- Job: upper case and spill bowl of a benchtop centrifuge; 10,000 a year. Datum: rotor axis, bench, y rearward, mm.
- Lower case: seam z 18, 177 wide, y −95.5 to 89.5; lip 2 high, 1.45 inside the outline. Screws 2.9 from below, x ±57, y −63 and 56, seats z 54.
- Rotor: tube ends sweep as 10 mm balls at radius 56, z 52; strip ends reach radius 66, z 71.
- Motor boot: 46 hole, floor 2.2, top z 42.5.
- Lid: 3 mm pins at y 82.5, z 76, ears beyond x ±22.4. Its rim, radius 82.3 to 84.5 about y −3, sits at z 73 and may be pressed 1.2° further. On the pins: damper 7 × 16, two springs 5.8 × 9.2.
- Latch: tongue 5 × 3 at y −76.1; round it, jaws 4 thick that open 11.5 wide, top z 76, and a chute 11.4 wide at its top, z 70.5; frame against z 38, screws (±13, −60.3), pegs (±8, −50.1).
- Front, leaning 9°: glued overlay film, 67 to 84 wide and 37 high; window 40 × 14, keys x ±7 and ±21, circuit board 7.75 behind.
- Rear, z 31: M8 jack, 19 × 13 switch.

Bowl and outer case are one moulding, so a spill meets no joint but the boot's. Flame-rated ABS suits a case round electronics. Walls are 2.5 mm outside and 2.2 in the bowl, whose 70 mm radius and 16 mm corner clear the tube ends.

The mould opens upward. The front panel, hinge bores and rear openings lie across that, so slides form them. The two pilot holes for the circuit board follow the leaning panel, 9° off its slide's path, and are drilled.

A 44 mm wide block at the back carries the hinge. It is hollow from below for the damper, and has a 10 mm pocket on each side for a spring. Two lugs at z 70.25 stop the pressed lid, so the latch doesn't take the hand's full push.

Short bosses hang from the shoulder and the bowl for the screws. The latch slot's front wall slopes, to lead tongue and drips downward.

The model, in CadQuery:

```python
"""Housing."""

import math
import cadquery as cq

WALL, RIM_WALL, MID_Y = 2.5, 2.2, -3.5
SEAM = 18
SHOULDER = 66
RIM_TOP = 76.5
ROWS = [(SEAM, 88.5, -95.5, 88, 0.75), (44, 87.5, -92.2, 85.5, 0.69), (SHOULDER, 85, -89, 81.5, 0.56)]  # z, half width, front, back, fullness
RIM_R, RIM_EDGE, RIM_DRAFT = 79.5, 1.2, 3
BOWL_R, BOWL_FLOOR, BOWL_CORNER, BOWL_HOLE_R = 70, 42.5, 16, 23
LIP_H, LIP_INSET = 2, 1.45  # locating lip
LUG_ANGLE, LUG_W, LUG_R, LUG_TOP = 59.5, 5.5, 84.5, 70.25
SPINE_HALF, SPINE_Y, SPINE_TOP, SPINE_CORNER = 30, 89.5, 69, 4  # flat back under the hinge
TOWER_TOP = 54
TOWERS = [(sx * 57, MID_Y + sy * 59.5) for sx in (-1, 1) for sy in (-1, 1)]
PILOT, SMALL_PILOT = 2.3, 1.8  # for 2.9 and 2.2 thread-forming screws
REAR = cq.Plane((0, SPINE_Y, SEAM), (1, 0, 0), (0, 1, 0)).rotated((1, 0, 0))
JACK_V = -13
JACK_AT = cq.Location(REAR) * cq.Location((-15, JACK_V, 0))
ROCKER_AT = cq.Location(REAR) * cq.Location((10, JACK_V, 0))
PANEL = cq.Plane((0, -91.6, 42), (1, 0, 0), (0, -1, 0)).rotated((-9, 0, 0))
PANEL_AT = cq.Location(PANEL)
DRAW = PANEL.toLocalCoords(PANEL.origin + cq.Vector(0, -1, 0))  # the front slide's way out, in the panel's frame
CROWN_R, CROWN_HALF, WING_FLAT, WING_FAN, WING_R = 150, 22, 8.5, 23, 40
PANEL_CORNERS, PANEL_ROUND = [(-33.5, -18.5), (33.5, -18.5), (42, 18.5), (-42, 18.5)], 4
PANE = 1
LEDGE_W = 26
LEDGE_DEPTH = 2.4
WINDOW_W, WINDOW_H, WINDOW_V, WINDOW_LAP = 40, 14, 3, 1.5
KEY_V = -11.5
INNER_KEY = (7, 7.5)
OUTER_KEY = (21, 6)
DISPLAY_DEPTH = 7.75
DISPLAY_SCREW_X = 29.2
DISPLAY_V = (-18, 13)
HINGE_Y = 82.5
HINGE_Z = 76
HINGE = cq.Location((0, HINGE_Y, HINGE_Z))
BLOCK_HALF = 22
BLOCK_R = 5
PIN_D = 3
DAMPER_D = 7
DAMPER_L = 16
POCKET_X, POCKET_HALF = (10, 20), 3.3
LATCH_Y, LATCH_Z = -76.1, 35.5
SLOT_W, SLOT_Y = 12, (-80.3, -73.3)
FRAME_SCREWS = [(-13, 15.8), (13, 15.8)]
FRAME_PEGS = [(-8, 26), (8, 26)]
PEG_D = 2


def tan(degrees):
    return math.tan(math.radians(degrees))


def polar(r, degrees):
    return r * math.cos(math.radians(degrees)), r * math.sin(math.radians(degrees))


def turn(point, degrees):
    return polar(math.hypot(*point), math.degrees(math.atan2(point[1], point[0])) + degrees)


def placed(body, location):
    return cq.Workplane(obj=body.val().moved(location))


def joined(body, *others):
    for other in others:
        body = body.union(other)
    return body


def turned(*points, blend=None):
    """A profile of (r, z), revolved about z. With blend, a curve round that corner closes it."""
    profile = cq.Workplane("XZ").polyline(points)
    if blend:
        profile = profile.bezier([blend, points[0]], includeCurrent=True)
    return profile.close().revolve(360, (0, 0, 0), (0, 1, 0))


def post(x, y, z0, z1, d, draft=0):
    """A round post or hole, d across at z0, that narrows toward z1."""
    body = turned((0, z0), (d / 2, z0), (d / 2 - abs(z1 - z0) * tan(draft), z1), (0, z1))
    return body.translate((x, y, 0))


def slab(x0, x1, y0, y1, z0, z1, draft=0, corner=0):
    """A block that has these sizes at z0 and narrows toward z1."""
    plan = cq.Workplane(cq.Plane(((x0 + x1) / 2, (y0 + y1) / 2, z0), (1, 0, 0), (0, 0, z1 - z0)))
    width, depth = abs(x1 - x0), abs(y1 - y0)
    if corner:
        plan = plan.placeSketch(cq.Sketch().rect(width, depth).vertices().fillet(corner))
    else:
        plan = plan.rect(width, depth)
    return plan.extrude(abs(z1 - z0), taper=draft)


def prism(plane, points, start, end):
    return cq.Workplane(plane).workplane(offset=start).polyline(points).close().extrude(end - start)


def outline(row, inset=0):
    """The body's plan at one row, between a circle (fullness 0.55) and a square."""
    level, half, front, back, k = row
    reach = [3 * k * t * (1 - t) ** 2 + t * t * (3 - 2 * t) for t in (0, 0.2, 0.4, 0.6, 0.8, 1)]
    ring = [turn((-u, v), a) for a in (0, 90, 180, 270) for u, v in zip(reach, reach[:0:-1])]
    points = [(u * (half - inset), (back + front) / 2 + v * ((back - front) / 2 - inset)) for u, v in ring]
    return cq.Workplane("XY", origin=(0, 0, level)).spline(points, periodic=True, makeWire=True)


def lip(inset, height):
    """The plan of the seam, raised."""
    spine = slab(inset - SPINE_HALF, SPINE_HALF - inset, 60, SPINE_Y - inset, SEAM, SEAM + height)
    return outline(ROWS[0], inset).extrude(height).union(spine)


def shell(depth):
    """The housing as a solid, less depth (0 to 1) of its walls."""
    wall, rim_wall, slope = WALL * depth, RIM_WALL * depth, tan(RIM_DRAFT)
    body = cq.Workplane(obj=cq.Solid.makeLoft([outline(row, wall).val() for row in ROWS]))
    if depth:
        body = body.cut(cq.Workplane("XY", origin=(0, 0, SHOULDER - wall)).box(200, 200, 50, centered=(True, True, False)))
    else:
        body = body.edges(">Z").fillet(1.5)
    r, top, edge = RIM_R - rim_wall, RIM_TOP - rim_wall, RIM_EDGE - 0.8 * depth
    rim = turned((r - edge, top), (0, top), (0, top - 15), (r + 15 * slope, top - 15), (r + edge * slope, top - edge), blend=(r, top))
    spine = slab(wall - SPINE_HALF, SPINE_HALF - wall, 50, SPINE_Y - wall, SEAM, SPINE_TOP - wall, 1, SPINE_CORNER - wall)
    r, floor = BOWL_R + rim_wall, BOWL_FLOOR - rim_wall
    bowl = turned((r + edge, top + 0.05), (r + edge, top + 5), (0, top + 5), (0, floor), (r - (top - floor) * slope, floor),
                  (r - edge * slope, top - edge), blend=(r, top))
    bowl = bowl.edges("<Z").fillet(BOWL_CORNER + rim_wall)
    return body.union(rim.translate((0, MID_Y, 0))).union(spine).cut(bowl)


CROWN = math.degrees(CROWN_HALF / CROWN_R)
CROWN_END = cq.Location((0, 0, -CROWN_R)) * cq.Location((0, 0, 0), (0, 1, 0), CROWN) * cq.Location((0, 0, CROWN_R))


def rolled(radius, angle, lift):
    """All that lies below a flat that rolls off to the right."""
    r = radius + lift
    (mid_x, mid_z), (end_x, end_z) = polar(r, 90 - angle / 2), polar(r, 90 - angle)
    run_x, run_z = polar(30, -angle)
    return (
        cq.Workplane("XZ")
        .moveTo(0, lift)
        .threePointArc((mid_x, mid_z - radius), (end_x, end_z - radius))
        .lineTo(end_x + run_x, end_z - radius + run_z)
        .lineTo(end_x + run_x, -45)
        .lineTo(-70, -45)
        .lineTo(-70, lift)
        .close()
        .extrude(60, both=True)
    )


def fascia(lift):
    """All that lies behind the panel's face, lifted by so much, in the panel's frame."""
    wing_at = CROWN_END * cq.Location((WING_FLAT, 0, 0)) * cq.Location((0, 0, 0), (0, 0, 1), WING_FAN)
    return (
        rolled(CROWN_R, CROWN, lift)
        .intersect(placed(rolled(WING_R, 50, lift), wing_at))
        .intersect(cq.Workplane("XY").box(200, 200, 200, centered=(False, True, True)))
        .mirror("YZ", union=True)
    )


def drawn(plan, reach):
    """The plan's wires, extruded so far both ways along the front slide's draw."""
    solids = [cq.Solid.extrudeLinear(wire, [], DRAW * (2 * reach)).moved(cq.Location(DRAW * -reach)) for wire in plan.vals()]
    return cq.Workplane(obj=cq.Compound.makeCompound(solids))


def panel_openings(reach=10):
    """The overlay's recess, the display's opening and the key holes: what the front slide forms."""
    level = cq.Workplane("XY", origin=(0, 0, -2.5))
    # the window lies on these
    ledge_plan = level.pushPoints([(0, WINDOW_V + 0.2 + side * (WINDOW_H / 2 + 1.65)) for side in (-1, 1)]).rect(LEDGE_W, 2.7)
    ledges = drawn(ledge_plan, 4).intersect(fascia(-PANE))

    overlay = (
        cq.Workplane("XY", origin=(0, 0, -2))
        .polyline(PANEL_CORNERS)
        .close()
        .offset2D(-PANEL_ROUND)
        .offset2D(PANEL_ROUND + 0.5)
    )
    window = (
        cq.Workplane("XY", origin=(0, 0, -2.5))
        .center(0, WINDOW_V + 0.2)
        .rect(WINDOW_W + 2 * WINDOW_LAP + 0.8 - 1, WINDOW_H + 2 * WINDOW_LAP + 1.4 - 1)
        .offset2D(0.5)
    )
    keys = (
        cq.Workplane("XY", origin=(0, 0, -2.5))
        .pushPoints([(side * x, KEY_V - 0.4) for side in (-1, 1) for x, _ in (INNER_KEY, OUTER_KEY)])
        .rect(12 - 4, 9 - 4)
        .offset2D(2)  # the film flexes over these
    )
    part = drawn(overlay, reach).cut(fascia(0)).union(drawn(window, 3)).union(drawn(keys, 3)).cut(ledges)
    return placed(part, PANEL_AT)


def rear_openings(reach=1):
    """For the M8 DC jack and the 19 x 13 rocker switch."""
    return [placed(post(0, 0, -WALL - 0.3, reach, 8.2), JACK_AT), placed(slab(-9.6, 9.6, -6.45, 6.45, -WALL - 0.3, reach), ROCKER_AT)]


def pin_bore(side, reach=BLOCK_HALF + 1):
    return placed(post(0, 0, DAMPER_L / 2, reach, PIN_D + 0.2), HINGE * cq.Location((0, 0, 0), (0, 1, 0), 90 * side))


def hinge_block():
    block = slab(-BLOCK_HALF, BLOCK_HALF, -BLOCK_R, BLOCK_R, SPINE_TOP - HINGE_Z - 1, BLOCK_R, 0.5)
    return placed(block.edges("|X and >Z").fillet(BLOCK_R - 0.5), HINGE)


def hinge_hollow():
    """The damper's seat, open from below."""
    x, y = DAMPER_L / 2 + 0.6, DAMPER_D / 2 + 0.15
    hollow = slab(-x, x, -y, y, SPINE_TOP - HINGE_Z - WALL - 0.5, y, 0.5)
    return placed(hollow.edges("|X and >Z").fillet(y - 0.3), HINGE)


def latch_slot():
    """Its front wall slopes, so that the tongue and any spill go down the latch's chute."""
    (front, back), lip_y, under = SLOT_Y, LATCH_Y - 2.5, RIM_TOP - RIM_WALL
    points = [(front, RIM_TOP + 1), (front, RIM_TOP - 0.2), (lip_y, under + 0.5), (lip_y, under - 0.1), (back, under - 0.1), (back, RIM_TOP + 1)]
    return prism("YZ", points, -SLOT_W / 2, SLOT_W / 2)


def moulded_housing():
    seat_rib = prism("XY", [(-1.9, DISPLAY_V[0] + 2), (1.9, DISPLAY_V[0] + 2), (2.3, 25), (-2.3, 25)], -DISPLAY_DEPTH, 0)  # for the display board
    low, high = (WINDOW_V + side * (WINDOW_H / 2 + 3) for side in (-1, 1))
    ledge_pad = prism("YZ", [(low, 0), (low, -LEDGE_DEPTH), (high, -LEDGE_DEPTH), (high + 9, -1.2), (high + 9, 0)], -LEDGE_W / 2 - 1, LEDGE_W / 2 + 1)

    bosses = [placed(ledge_pad, PANEL_AT)]
    bosses += [post(x, y, TOWER_TOP, SHOULDER, 6, -0.5) for x, y in TOWERS]
    bosses += [post(x, LATCH_Y + y, LATCH_Z + WALL, BOWL_FLOOR + 5, 4.4, -0.5) for x, y in FRAME_SCREWS]
    for x, y in FRAME_PEGS:
        bosses += [post(x, LATCH_Y + y, LATCH_Z + WALL, BOWL_FLOOR, 3.4, -0.5), post(x, LATCH_Y + y, LATCH_Z + WALL, LATCH_Z, PEG_D, 0.5)]
    bosses += [slab(side * 6.05, side * 7.5, -RIM_R - 5, -BOWL_R, RIM_TOP, SHOULDER + 1, 1) for side in (-1, 1)]  # these hold the top of the latch's chute
    bosses += [placed(seat_rib, PANEL_AT * cq.Location((x, 0, 0))) for x in (-DISPLAY_SCREW_X, DISPLAY_SCREW_X)]

    openings = []
    for side in (-1, 1):  # spring pockets, notched in front, and lower behind, where the upper leg swings
        x0, x1 = (side * x for x in POCKET_X)
        openings += [
            placed(slab(x0, x1, -POCKET_HALF, POCKET_HALF, BLOCK_R + 1, SPINE_TOP - HINGE_Z - 0.3, 0.5), HINGE),
            placed(slab(x0, x1, -BLOCK_R - 1, 0, BLOCK_R + 1, 2.5, 0.5), HINGE),
            placed(slab(x0, x1, 0, BLOCK_R + 1, BLOCK_R + 1, -1, 0.5), HINGE),
            pin_bore(side),
        ]
    openings.append(post(0, 0, BOWL_FLOOR - 5, BOWL_FLOOR + 1, 2 * BOWL_HOLE_R))
    openings += [post(x, y, TOWER_TOP, TOWER_TOP + 9, PILOT) for x, y in TOWERS]
    openings += [post(x, LATCH_Y + y, LATCH_Z, LATCH_Z + 7.8, SMALL_PILOT) for x, y in FRAME_SCREWS]
    openings += [hinge_hollow(), latch_slot(), panel_openings(), *rear_openings()]

    lug = slab(-LUG_W / 2, LUG_W / 2, 0.5 - LUG_R, 1 - RIM_R, SHOULDER - 1, LUG_TOP, 2, 0.8)  # the pressed lid ends on these
    lugs = [placed(lug, cq.Location((0, MID_Y, 0)) * cq.Location((0, 0, 0), (0, 0, 1), side * LUG_ANGLE)) for side in (-1, 1)]
    housing = shell(0).cut(shell(1)).cut(lip(LIP_INSET - 0.2, LIP_H + 0.2))
    housing = joined(housing, joined(*bosses).intersect(shell(0.5)), hinge_block(), *lugs)
    return housing.cut(joined(*openings))


housing = moulded_housing()
for x in (-DISPLAY_SCREW_X, DISPLAY_SCREW_X):  # drilled, under the overlay
    housing = housing.cut(placed(post(x, KEY_V, -DISPLAY_DEPTH - 1, 0, SMALL_PILOT), PANEL_AT))

result = housing
```
